- What it does: lets a prosthetic hand's thumb swing 36° on a fixed spindle without tipping.
- Spindle: stainless, ground to 4.94 mm, between two frame plates 26 mm apart.
- Thumb: an aluminium plate 4.76 mm thick with a 7.00 mm reamed seat. Its lower face must lie 10.6 mm from the chassis plate.
- Both frame plates may serve as end stops.
- Load at the strongest pinch: about 230 N radially. Two links pull on opposite sides of the thumb, 12.6 mm apart, and add a tipping moment of about 2 N·m.
- Several hundred swings a day, greased at assembly and never again.
- 500 a year.

The tipping moment decides the length. A bush as short as the thumb is thick would see 6 × 2000 / (4.76² × 5) = 106 MPa at its edges. At 25.8 mm, nearly the whole gap between the plates, the same moment gives 3.6 MPa, and the radial load adds 230 / (5 × 25.8) = 1.8 MPa. The 0.1 mm left at each end is the thumb's end play, so no washers are needed.

I turn and ream it from phosphor bronze bar. The length that sits in the thumb is 7.04 mm across, a 0.04 mm press. The bore closes a little as it goes in, which the undersized spindle allows for.

A 9 mm collar, 1 mm thick, is the stop that sets the thumb's height when it is pressed on. Both sleeves are 6.6 mm across: thin enough to pass through the thumb's seat, with 0.8 mm of wall.

The part in build123d (millimetres):

```python
"""Thumb bush."""

from build123d import *

PRESS_BUSH = 0.04
END_PLAY = 0.1
EDGE = 0.3  # lead-in chamfers
GAP = 26
DIGIT_T = 4.76
THUMB_LAYER = (GAP - DIGIT_T) / 2
SPINDLE_D = 5
BUSH_D, BUSH_FLANGE_D, BUSH_PILOT_D, THUMB_COLLAR = 7, 9, 6.6, 1


def stepped(start, *steps):
    """Half the section of a round piece, from start along Z through steps of (diameter, length); both ends are chamfered."""
    points, z = [], start
    for diameter, length in steps:
        points += [(diameter / 2, z), (diameter / 2, z + length)]
        z += length
    first, last = points[0][0], points[-1][0]
    return [(0, start), (first - EDGE, start), (first, start + EDGE), *points[1:-1], (last, z - EDGE), (last - EDGE, z), (0, z)]


THUMB_BUSH_SECTION = stepped(END_PLAY, (BUSH_PILOT_D, THUMB_LAYER - THUMB_COLLAR - END_PLAY), (BUSH_FLANGE_D, THUMB_COLLAR), (BUSH_D + PRESS_BUSH, DIGIT_T),
                             (BUSH_PILOT_D, GAP - END_PLAY - THUMB_LAYER - DIGIT_T))
section = THUMB_BUSH_SECTION
bore = SPINDLE_D

with BuildPart() as piece:
    with BuildSketch(Plane.XZ):
        Polygon(*section, align=None)
    revolve(axis=Axis.Z)
    if bore:
        Hole(bore / 2)

result = piece.part
```
